When a robot's arm is lowered, its two square steel tubes come to lie on two supports on the deck. You design that support; 50 a year are needed.

Datum: deck surface, at the rear of two screw holes; forward is positive, in mm.

- Deck: 6 mm aluminium, holes for M6 countersunk screws from below at 0 and 55.
- Tube: 25 wide, painted, centred over the hole line. Its underside is 105 above the rear hole and rises 7° forward.
- It comes down about a hinge far behind, so it also creeps forward as it lands.
- Free room along the deck: from 27 behind the datum to 98 ahead. Inward of the hole line there is 14.5.
- Load: 1.4 kN when the robot drives with a full claw, with jolts.
- The paint on the tube must survive years of landings, in rain and grit.

A painted tube lands here thousands of times, so the support should be softer than metal and unable to rust. Acetal does both. It is cut from 25 mm sheet, which is the tube's own width, so nothing overhangs.

The top face slopes by 7° and is about 35 mm long. Over 35 x 25 mm, 1.4 kN presses with 1.6 MPa, or about 2 MPa once the rounded corners are taken off, which acetal carries without creeping much.

The landing tube pushes forward as well as down. The foot is therefore 102 mm long and runs some 67 mm ahead of the contact face, with a sloping front edge between them, so that the push can't tip it.

Two M6 threads, 16 mm deep, enter from below at the middle of the thickness. With the deck lifted off, a worn support is replaced by undoing two screws.

The part in CadQuery (millimetres):

```python
"""Arm rest, drawn in side view: x forward, y up, z across. The deck surface lies at y = 358, and the rear screw hole at x = -85."""

import math
import cadquery as cq

PITCH = {3: 0.5, 4: 0.7, 5: 0.8, 6: 1, 8: 1.25, 10: 1.5, 12: 1.75, 16: 1.5, 22: 1.5, 24: 1.5, 25: 1.5}
PLATE = 6
HULL_TOP = 350
SEAL_GAP = 2
DECK_Z = HULL_TOP + SEAL_GAP
DECK_TOP = DECK_Z + PLATE
REST_T, REST_SCREWS = 25, (-85, -30)
SHOULDER = (-490, 426)
BACK_ANGLE = 7
CHORD = 25


def polar(radius, angle, centre=(0, 0)):
    return (centre[0] + radius * math.cos(math.radians(angle)), centre[1] + radius * math.sin(math.radians(angle)))


def swung(point, angle, centre=(0, 0)):
    """A point turned about the origin, then moved to centre."""
    return polar(math.hypot(*point), math.degrees(math.atan2(point[1], point[0])) + angle, centre)


def tap(size, depth):
    """Blind tapped hole, upwards from the origin; the tapping drill runs two pitches further."""
    core, drilled = round(size - PITCH[size], 1), depth + 2 * PITCH[size]
    return (
        cq.Workplane("XY")
        .polyline([
            (0, 0),
            (size / 2, 0),
            (size / 2, depth),
            (core / 2, depth),
            (core / 2, drilled),
            (0, drilled + 0.3 * core),
        ])
        .close()
        .revolve(360, (0, 0, 0), (0, 1, 0))
    )


under_chord = [swung((x, -CHORD / 2), BACK_ANGLE, SHOULDER) for x in (425, 390)]
rest = (
    cq.Workplane("XY")
    .polyline([(-102, DECK_TOP), (0, DECK_TOP), (0, DECK_TOP + 16), *under_chord])
    .close()
    .extrude(REST_T)
    # front corner
    .edges("|Z").edges(">>Y[-3]").fillet(15)
    # the two corners under the chord
    .edges("|Z").edges(">>Y[-1] or >>Y[-2]").fillet(4)
)
for x in REST_SCREWS:
    rest = rest.cut(tap(6, 16).translate((x, DECK_TOP, REST_T / 2)))

result = rest
```
